A hinged lid shuts a hot-air outlet in a container's roof during transport and stands upright while the machine runs.

- It closes over a kerb of 868 x 828 mm with a sponge seal on top. The roof lies 66.5 mm below the kerb's top.
- Two hinges, 600 mm apart, have their axis 456 mm from the lid's centre and 41.5 mm below its top.
- A cross rib under the lid, 158 mm from the axis, takes the stay that holds it open.
- Open, it must withstand a 30 m/s gust: 661 Pa over its face.
- A switch that responds only to magnetic metal looks up from the roof, 26 mm from the axis on the side away from the outlet. The upright lid must cover it.
- One person lifts it by its free edge.
- Rain; exhaust air of 120 °C passes beside it.
- 160 a year.

The lid is a shallow pan of 896 x 896 mm with a 40 mm rim, in 2 mm mild steel. The rim hangs about 33 mm down outside the kerb, so rain drips off beyond the seal. At 160 a year I fold it from a laser-cut blank rather than pay for a drawing die. Its corners lap and are welded tight.

The gust sets the rim's depth. Beyond the rib 746 mm of lid stands free, and the wind bends it there with 442 N x 373 mm = 165,000 N mm. With a section modulus of 2,000 mm³ that is 82 MPa. A 20 mm rim would see 324 MPa, beyond the yield of 235.

When the lid is upright, its hinge-side rim lies across the switch, reaching from 1.5 to 41.5 mm beyond the axis. Mild steel is magnetic, so the switch responds.

Without rib and stay the lid weighs about 15 kg, so its free edge lifts with 147 x 456 / 904 = 74 N. The rim's outer and inner edges are broken by 0.3 mm for the hands: fingers hooked under the rim press on the inner ones too, and could be cut if these were left sharp.

CAD program (CadQuery, mm):

```python
"""Roof lid."""

import math
import cadquery as cq

SHEET = 2
ROOT_GAP = 0.2  # of a welded corner seam
EDGE_BREAK = 0.3  # of the cut edges that a hand meets
LID = 896
LID_D = 40


def mitre(t):
    """How far the bend of a closed corner reaches on past the flat, at each of its angles."""
    return [(angle, (t - ROOT_GAP) * math.sin(math.radians(angle))) for angle in (0, 20, 45, 70, 90)]


def flange(half, lap, depth, t):
    """One folded side of the pan, with the axis of its bend on the X axis and its rim upwards."""
    r, inside, top = 2 * t, t, depth - 2 * t
    c = math.sqrt(0.5)
    body = (
        cq.Workplane("YZ")
        .moveTo(-t, -r)
        .lineTo(0, -r)
        .threePointArc((r * c, -r * c), (r, 0))
        .lineTo(r, top - EDGE_BREAK)  # it is lifted by its rim
        .lineTo(r - EDGE_BREAK, top)
        .lineTo(inside + EDGE_BREAK, top)  # fingers hook under it
        .lineTo(inside, top - EDGE_BREAK)
        .lineTo(inside, 0)
        .threePointArc((inside * c, -inside * c), (0, -inside))
        .lineTo(-t, -inside)
        .close()
        .extrude(half + lap, both=True)
    )
    body = body.cut(
        cq.Workplane("XY", origin=(0, 0, -r))
        .pushPoints([(-half - r, -r), (half + r, -r)])
        .box(2 * r, 2 * r, r, centered=(True, True, False))
    )
    for s in (-1, 1):
        sections = []
        for angle, reach in mitre(t):
            y, z = math.sin(math.radians(angle)), -math.cos(math.radians(angle))
            x0, x1 = s * (half + reach), s * (half + reach + 2 * r)
            d0, d1 = r - 1.5 * t, r + 1.5 * t
            corners = [(x0, d0), (x1, d0), (x1, d1), (x0, d1)]
            sections.append(cq.Wire.makePolygon([cq.Vector(x, d * y, d * z) for x, d in corners], close=True))
        body = body.cut(cq.Workplane(obj=cq.Solid.makeLoft(sections, True)))
    return body


def tub(w, h, depth, t):
    """A pan of the weather skin. Its bends are mitred and its flanges lap, so that each corner shuts on a seam, which is welded tight from end to end and dressed."""
    r = 2 * t
    pan = cq.Workplane("XY").box(w - 2 * r, h - 2 * r, t, centered=(True, True, False))
    for turn, half, out, lap in ((0, w / 2 - r, h / 2 - r, r), (90, h / 2 - r, w / 2 - r, t - ROOT_GAP)):
        side_wall = flange(half, lap, depth, t).translate((0, out, r))
        for side in (0, 180):
            pan = pan.union(side_wall.rotate((0, 0, 0), (0, 0, 1), turn + side))
    return pan


# The lid hangs rim down from its top face
result = tub(LID, LID, LID_D, SHEET).rotate((0, 0, 0), (1, 0, 0), 180)
```
